Top cover for a robot hull that floods, so it bears no water pressure, but it must keep sludge out round its edge.

Work from the centre of the hull's opening, 650 × 650 mm, in a 10 mm deck that will be tapped to match your holes. A 3 mm rubber gasket lies between. The hull's top is 736 mm wide and reaches 378 mm ahead of the centre and 406 behind; a few millimetres of overhang do no harm.

A fixed hoisting eye, 10 mm thick and 48 mm long fore and aft, passes through 238 mm ahead of the centre. A 3 mm felt collar, 34 × 72 mm outside, fits closely round it under the lid, to keep sludge out there. Two 40 mm square rails, 610 mm long, are welded across the top, 286 mm ahead and 266 mm behind. The rear one has an eye in its middle that may be pulled up with 4.2 kN. Sixty a year, painted.

The upward pull on the rear rail decides the thickness. From there to the rear row of screws is 82 mm, so the plate bends with about 4,200 × 82 / 610 = 565 N mm per mm of width. In 6 mm plate that is 94 MPa. In 4 mm it would be 212, too near the yield of S235.

So it is a flat laser-cut sheet, 732 × 740 × 6 mm, about 25 kg. Thirty-two 9 mm holes for M8 screws run round it at 87 mm pitch, 23 mm outside the opening. That keeps the gasket squeezed between them and spreads the pull.

The slot for the hoisting eye is 14 × 52 mm, 2 mm clear all round, so the lid drops on without touching it and takes none of the hoisting load. The felt collar reaches 10 mm under the lid all round the slot, and so covers the gap. The welded rails stiffen the sheet across, so it needs no folds.

CAD program (CadQuery, mm):

```python
"""Lid."""

import cadquery as cq

LUG = 10
CLEAR = {3: 3.4, 4: 4.5, 5: 5.5, 6: 6.6, 8: 9, 10: 11, 12: 13.5, 14: 15.5, 16: 17.5}  # clearance holes, ISO 273
HOIST_AT = (186, 576)
HOIST_R = 24
LID_Y = 424
LID = (732, 740)
LID_T = 6
LID_PITCH = 87
LID_SCREWS = [(i * LID_PITCH, j * LID_PITCH) for i in range(-4, 5) for j in range(-4, 5) if 4 in (abs(i), abs(j))]

lid = (
    cq.Workplane("XY")
    .box(LID[0], LID[1], LID_T, centered=(True, True, False))
    .edges("|Z")
    .fillet(8)
    .faces(">Z")
    .workplane(origin=(0, 0, LID_T))
    .pushPoints(LID_SCREWS)
    .hole(CLEAR[8])
    .faces(">Z")
    .workplane(origin=(0, HOIST_AT[0] - LID_Y, LID_T))
    .rect(LUG + 4, 2 * HOIST_R + 4)
    .cutThruAll()
)

result = lid
```
